The rear cover of a small polished steel watch, against the skin. A watchmaker removes it every few years to change the cell. Heights count inward from the case face that it closes on.

- Case face: 17.8 x 17.7 mm, with a 15.4 mm bore in the middle. Round the bore is a recess 16.7 mm wide and 0.4 mm deep for an O-ring of 15 x 0.5 mm.
- Fixing points in the case: M1.2 threads at x, y = ±6.8 mm, for countersunk 90° screws 3 mm long with 2.3 mm heads.
- A spacer ring that holds the movement must be pushed at a height of 0.6 mm, on a circle of 14.5 mm.
- The cell's clamp comes down to 0.64 mm, and the cell reaches 6.74 mm from the centre.
- Water at 3 bar presses inward with 65 N.
- 3,000 are needed a year.

Skin, sweat and polish call for 316 stainless steel. The plate is 17.4 mm square, just inside the case face, because the corners hold the four screws outside the seal. It is 1 mm thick: at 3 bar it sees about 1.24 x 0.3 x (8.35 / 1)² = 26 MPa. That also leaves room for 2.6 mm countersinks, which sink the heads.

One raised rim does three jobs. At 15.35 mm it centres the back in the bore, it is the inner wall that the O-ring is stretched on by 2%, and its top, 0.6 mm high, pushes the spacer ring. It is bored to 13.8 mm, which leaves 0.64 mm behind the cell's clamp; a solid boss would leave 0.04 mm. The flat face outside it squeezes the O-ring by 20%.

The back is milled from both sides of 2 mm sheet, with rim and seal face in one set-up. The outer edge has a 0.4 mm chamfer, for the skin.

CAD program (CadQuery, mm):

```python
"""Back. Its outer face is z = 0, and z points inward; the case face, from which the brief counts heights, is z = BACK_T."""

import cadquery as cq

BORE_D = 15.4
LEAD, SHAKE = 0.1, 0.05  # lead-in and play
BACK_W, BACK_T, BACK_EDGE = 17.4, 1, 0.4
SPIGOT_D, SPIGOT_BORE, SPIGOT_H = BORE_D - SHAKE, 13.8, 0.6  # the spigot pilots the back, and is the inner wall of the gland
SCREW_SPAN, SCREW_FREE, SCREW_SINK = 13.6, 1.3, 2.6

back = (
    cq.Workplane("XY")
    .rect(BACK_W, BACK_W)
    .extrude(BACK_T)
    .edges("|Z")
    .fillet((BACK_W - SCREW_SPAN) / 2)
    .faces("<Z")
    .edges()
    .chamfer(BACK_EDGE)
    .faces("<Z")
    .workplane(origin=(0, 0, 0))
    .rarray(SCREW_SPAN, SCREW_SPAN, 2, 2)
    .cskHole(SCREW_FREE, SCREW_SINK, 90)
)

back = (
    back.faces(">Z")
    .workplane(origin=(0, 0, BACK_T))
    .circle(SPIGOT_D / 2)
    .extrude(SPIGOT_H)
    .faces(">Z")
    .edges()
    .chamfer(LEAD)
    .faces(">Z")
    .workplane(origin=(0, 0, BACK_T + SPIGOT_H))
    .hole(SPIGOT_BORE, SPIGOT_H)
)

result = back
```
